This is the base that a robot trolley's frame is welded to. Datum: its middle, x across, y to the rear. 300 a year.

- Sheet shells surround it, 368 × 604 inside, corner radius 53.
- Two upright rails, 6 thick and 424 long, centred on y = 0, pass down beside it with their inner faces at x = ±178. They are welded to it.
- On top: a 120 × 80 column centred at (0, 254); a 14 kg controller on M6 at (±147, −160) and (±147, 110); an M5 earth screw at (−60, 198).
- Below: a 100 wide tube welded along x = 0 from y = −250 to 301. It pulls down with up to 5 kN at (0, 20).
- M12 feet at (±151, −220) and (±151, 184).
- Two cables in 14 mm grommets at (88, 197.5) and (110, 197.5).

Fitters handle its edges, and it is too big for our deburring drum.

The plate has to weld well and hold threads, so it is S235, laser-cut with the feet's 10.2 mm pilot holes and tapped after welding, when the heat can no longer spoil the threads. The pilot holes for M6 and M5, 5 and 4.2 mm, are under half the plate's thickness, too small for the laser to cut cleanly, so they are drilled on the mill before welding.

It is 12 mm thick, which gives the M12 feet one diameter of thread. If the tube spreads the 5 kN over the 404 mm between the foot rows, bending across the 302 mm between the feet is 5,000 × 302 / 4 = 378 N m. That makes 39 MPa, far below yield.

The outline is 367 × 603, 0.5 mm clear of the shells all round. Each long side has a notch 425 long whose floor lies at x = ±178, so the rail sits against the plate for its weld with 0.5 mm to spare at each end. The outer edges get a 0.5 mm chamfer on both faces, cut on the mill.

The part in FreeCAD (millimetres):

```python
"""Floor plate."""

import FreeCAD as App
import Part
from FreeCAD import Vector

CAB_W = 372
CAB_L = 608
CAB_R = 55
SHELL_T = 2
PLATE_BREAK = 0.5
FLOOR_T, FLOOR_PLAY = 12, 0.5
RAIL_T = 6
RAIL_END = 14
SIDE_SCREWS = (-198, 0, 198)
FEET = [(x, y) for y in (-220, 184) for x in (151, -151)]
SENSOR_PORTS = [(x, 197.5) for x in (88, 110)]
PENDANT_PORT = 14
EARTH_STUD = (-60, 198)
CONTROL_SCREWS = [(x, y) for y in (-160, 110) for x in (147, -147)]
SIDE_RAIL_X = CAB_W / 2 - SHELL_T - RAIL_T


def rims(faces):
    """The edges of each face's longest wires."""
    return [edge for face in faces for edge in face.OuterWire.Edges]


FLOOR_INSET = SHELL_T + FLOOR_PLAY


def floor_outline():
    radius = CAB_R - FLOOR_INSET
    x, y = CAB_W / 2 - CAB_R, CAB_L / 2 - CAB_R
    corners = [(x, y, 0), (-x, y, 90), (-x, -y, 180), (x, -y, 270)]
    arcs = [Part.makeCircle(radius, Vector(cx, cy, 0), Vector(0, 0, 1), a, a + 90) for cx, cy, a in corners]
    edges = []
    for i, arc in enumerate(arcs):
        before = arcs[i - 1]
        edges.append(Part.makeLine(before.valueAt(before.LastParameter), arc.valueAt(arc.FirstParameter)))
        edges.append(arc)
    outline = Part.Face(Part.Wire(edges))

    length = rail_length(SIDE_SCREWS) + 2 * FLOOR_PLAY
    cutouts = [
        Part.makePlane(RAIL_T, length, Vector(way * (SIDE_RAIL_X + RAIL_T / 2) - RAIL_T / 2, -length / 2, 0))
        for way in (1, -1)
    ]
    for px, py in SENSOR_PORTS:
        cutouts.append(Part.Face(Part.Wire(Part.makeCircle(PENDANT_PORT / 2, Vector(px, py, 0)))))
    return outline.cut(cutouts).Faces[0]


def rail_length(holes):
    return holes[-1] - holes[0] + 2 * RAIL_END


floor = floor_outline().extrude(Vector(0, 0, FLOOR_T))
floor = floor.makeChamfer(PLATE_BREAK, rims([f for f in floor.Faces if f.BoundBox.ZLength < FLOOR_T / 2]))

holes = [Part.makeCylinder(6, FLOOR_T + 2, Vector(x, y, -1)) for x, y in FEET]
holes += [Part.makeCylinder(3, FLOOR_T + 2, Vector(x, y, -1)) for x, y in CONTROL_SCREWS]
holes.append(Part.makeCylinder(2.5, FLOOR_T + 2, Vector(*EARTH_STUD, -1)))
floor = floor.cut(holes)

result = floor
Part.show(result)
```
